Joins a walking toy's boot to its drive. Datum: the crankshaft axis; x outward from the toy's middle, z up.

- Slides ±4 mm fore and aft on two 3.5 mm steel rods at x 19.2, z ±12.5, between lugs 19 mm apart.
- Driven by a greased 3.6 mm acetal crank pin on a 4 mm radius, from x 16 to 19.1.
- Passes a hip slot 7.7 mm wide at its ends and 8.7 mm in its middle, 19.2 mm long, centred at x 23.5. A slit in the same wall, 2.9 mm wide at its ends and centred at x 23.3, reaches 15.1 mm each way at z -30 to -17. No 5 mm rod may enter at any point of the stride.
- The boot's opening is 7.2 x 10.1 mm. At z -62 and -49, 5.4 mm bosses enter from the inner side to x 24.9, and 2.9 mm pegs from the outer side.
- Load: 67 N at the foot, at z -80.5, any direction.
- 200,000 a year, for both sides.

It slides on steel, so I mould it in acetal, with 25% glass fibre for the sake of the upper block. The crank pin is acetal too, a pair that wears when dry, so the slot needs its grease. It is symmetric fore and aft; turned half round, the same piece serves the other leg.

The upper block is 10.4 mm long and 6 mm thick. The lower rod's hole is round, 3.65 mm; the upper one's is 0.1 mm longer upright, so errors of pitch do not jam it. The pin's slot is 3.8 x 12.4 mm and upright: only the fore-and-aft motion passes on.

The thigh is 7 x 10 mm. Fins 2.2 mm thick reach 5.5 mm before and behind it and split the hip's gap, so that only about a 4 mm rod enters.

Coring thins the walls, though not evenly. It is 6.6 mm wide where the boot's bosses enter, which leaves sides of 1.7 mm, but only 3 mm in the upper thigh, where the thigh is bent most; the sides there are 3.5 mm and may sink. The knee has a 3 mm radius. A sideways pull gives the thigh an estimated 59 MPa of the 120 or so that the filled acetal bears; this needs a test.

The upper block is bent more. At the lower rod's hole only two 1.2 mm walls are left, with a section modulus of 48 mm³; 67 N x 68 mm gives them 94 MPa if the rods alone hold the leg. It is no better 3.5 mm higher, where the core behind the pin's slot begins: 3.9 N m on 40 mm³ gives about 97 MPa, so a thicker wall at the hole alone would not do. The hip's edge may catch the thigh sooner, but I do not count on it. Plain acetal bears 65 MPa and would miss by 32; with 25% glass fibre it bears about 120. It does so only along the fibres, so the gate is at the foot: the melt then runs up the walls, and no weld line crosses them. The glass scours steel as well as acetal, so the rods are greased like the slot, and the test must cover wear of the rods and the crank pin too.

The model, in build123d:

```python
"""Leg carrier, of acetal with 25% glass fibre. Slides on two rods with the crank pin in its slot; its lower end is the thigh. The origin is the crankshaft's middle."""

import math
from build123d import *

X = Vector(1, 0, 0)
Y = Vector(0, 1, 0)
CUT = Mode.SUBTRACT
DRAFT = 0.7
CRANK_Z = 88
THROW, CRANK_PIN_D = 4, 3.6
GUIDE_X = 19.2
GUIDE_Z = 12.5
LUG_H = 7
GUIDE_RUN = 3.65
CARRIER_L, CARRIER_T, KNEE, KNEE_R = 10.4, 6, (-20, -14.8), 3
CARRIER_CORE = 4.4
THIGH_CORE = 3
LEG_X = 23.5
THIGH_W = 7
THIGH_L = 10
THIGH_PEGS, THIGH_PEG_D = (26, 39), 3
FIN_T, FIN_L, FIN_Z = 2.2, 5.5, (61.5, 68.5)  # finger guards before and behind the thigh


def slab(at, way, across, w, h, length, draft=DRAFT):
    """A rib or pocket: w (along across) by h at its tip, widening along way."""
    grow = length * math.tan(math.radians(draft))
    place = Plane(at, x_dir=across, z_dir=Vector(across).cross(Vector(way))).location * Pos(-w / 2, 0, -h / 2)
    return place * (Solid.make_wedge(w, length, h, -grow, -grow, w + grow, h + grow) if draft else Solid.make_box(w, length, h))


def prism(face, way, start, end):
    """An outline carried along way, between two distances from its own plane."""
    return Solid.extrude(Pos(way * start) * face, way * (end - start))


def carrier_bores(grow, start=-CARRIER_L, end=CARRIER_L):
    """The lower rod sets the height; the upper one's hole is oblong by the scatter of their pitch, and shares a load on the foot."""
    with BuildSketch(Plane.XZ) as holes:
        with Locations((GUIDE_X, -GUIDE_Z)):
            Circle(GUIDE_RUN / 2 + grow)
        with Locations((GUIDE_X, GUIDE_Z)):
            SlotCenterToCenter(0.1, GUIDE_RUN + 2 * grow, rotation=90)
    return [prism(face, Y, start, end) for face in holes.sketch.faces()]


seam_x, top, (knee, thigh_top) = GUIDE_X + CARRIER_T / 2, GUIDE_Z + LUG_H / 2, KNEE
foot = THIGH_PEGS[0] - 4 - CRANK_Z
inner, outer = LEG_X - THIGH_W / 2, LEG_X + THIGH_W / 2
with BuildPart() as carrier:
    add(slab((seam_x, 0, (thigh_top + foot) / 2), X, Y, THIGH_L, thigh_top - foot, outer - seam_x, -DRAFT))
    fillet(carrier.faces().sort_by(Axis.X)[-1].edges(), 1.2)
    add(slab((seam_x, 0, (knee + foot) / 2), -X, Y, THIGH_L, knee - foot, seam_x - inner, -DRAFT))
    add(slab((seam_x, 0, (top + knee - 0.2) / 2), -X, Y, CARRIER_L, top - knee + 0.2, CARRIER_T, -DRAFT))
    fillet(carrier.edges().sort_by_distance((inner, 0, knee))[0], KNEE_R)
    # The fins split the gap of the hip, so that a 5 mm rod enters at no point of the stride
    with BuildSketch(Plane.YZ.offset(seam_x)):
        with Locations((0, sum(FIN_Z) / 2 - CRANK_Z)):
            RectangleRounded(THIGH_L + 2 * FIN_L, FIN_Z[1] - FIN_Z[0], 2)
    extrude(amount=FIN_T, taper=DRAFT)
    # The thigh is cored from its inner side: widely for the boot's sockets, narrowly where it is bent most
    step_z = THIGH_PEGS[1] + 4 - CRANK_Z
    cores = ((foot + 1.2, step_z, THIGH_L - 3.4), (step_z + 1.5, thigh_top - 2, THIGH_CORE))
    add([slab((outer - 2, 0, (z0 + z1) / 2), -X, Y, w, z1 - z0, 10) for z0, z1, w in cores], mode=CUT)
    add(slab((seam_x - 3.2, 0, 0), X, Y, CARRIER_CORE, 2 * GUIDE_Z - LUG_H, 4), mode=CUT)
    with BuildSketch(Plane.YZ):
        SlotCenterToCenter(2 * THROW + 0.6, CRANK_PIN_D + 0.2, rotation=90)
        with Locations(*[(0, z - CRANK_Z) for z in THIGH_PEGS]):
            Circle(THIGH_PEG_D / 2 + 0.1)
    extrude(amount=outer + 1, mode=CUT)
    add(carrier_bores(0), mode=CUT)

result = carrier.part
```
